Below each motor of a spraying drone a thin rod carries a nozzle, and this part hangs that rod from the motor housing's cover; 200 are needed a year. With the cover's underside and the rod's axis as datum, the 3 mm cover has four M3 threads on a 26 mm circle, and the rod, an aluminium tube 18 mm outside and 16 mm inside, starts 31 mm lower, with 3.4 mm cross holes 5 and 36 mm below its top. A lamp stands 30 mm from the axis, the part is wet with disinfectant every day, and the nozzle's tip, 194 mm below the rod's top, may take a sideways knock of 20 N.

A part that is round but for its screw holes suits the lathe. It is turned from PVDF, which cuts cleanly, takes up little water and doesn't corrode against the aluminium tube. PVDF also withstands chlorine and peracetic acid at spraying strength, which many disinfectants contain. Acetal is cheaper, but both attack it: wet with them every day, the part could crack and let the rod fall. In PVDF the part weighs 62 g, 13 g more than in acetal.

The body tapers from 38 to 35 mm over 31 mm and stays 11 mm clear of the lamp. Below it a 15.7 mm spigot, 42 mm long, enters the tube with 0.15 mm all round and carries both cross holes. An 8 mm bore runs right through.

The knock gives 20 N × 0.194 m = 3.9 N m. At the spigot's upper cross hole about 233 mm³ of section modulus is left, so the stress is 17 MPa, roughly a third of the 50 MPa or so that PVDF bears.

Four M3 × 25 screws enter from below. Their 6 mm counterbores are 9 mm deep, which leaves 22 mm under the heads and puts 3 mm of thread into the cover, its full thickness.

The model, in CadQuery:

```python
"""Nozzle socket, turned from PVDF: disinfectants attack acetal."""

import cadquery as cq

CLEAR = {3: 3.4, 4: 4.5, 5: 5.5, 6: 6.6}
HEAD_SINK_D = 6
SOCKET_PCD = 26
SOCKET_D, SOCKET_H, SOCKET_SPIGOT, SOCKET_BORE, SOCKET_SINK = (38, 35), 31, 42, 8, 9  # spigot
ROD_D = 18
ROD_WALL = 1
ROD_BOLTS = (5, 36)


def spun(profile):
    """A profile of (radius, height), turned about Z."""
    return cq.Workplane("XZ").polyline(profile).close().revolve(360, (0, 0, 0), (0, 1, 0))


spigot, end = (ROD_D - 2 * ROD_WALL - 0.3) / 2, -SOCKET_H - SOCKET_SPIGOT
socket = spun([(SOCKET_BORE / 2, 0), (SOCKET_BORE / 2, end), (spigot - 0.8, end), (spigot, end + 0.8),
               (spigot, -SOCKET_H), (SOCKET_D[1] / 2, -SOCKET_H), (SOCKET_D[0] / 2, 0)])
socket = (
    socket.copyWorkplane(cq.Workplane("YX", origin=(0, 0, -SOCKET_H)))
    .polarArray(SOCKET_PCD / 2, 45, 360, 4)
    .cboreHole(CLEAR[3], HEAD_SINK_D, SOCKET_SINK)
)
bolts = (
    cq.Workplane("XZ")
    .pushPoints([(0, -SOCKET_H - z) for z in ROD_BOLTS])
    .circle(CLEAR[3] / 2)
    .extrude(ROD_D, both=True)
)

result = socket.cut(bolts)
```
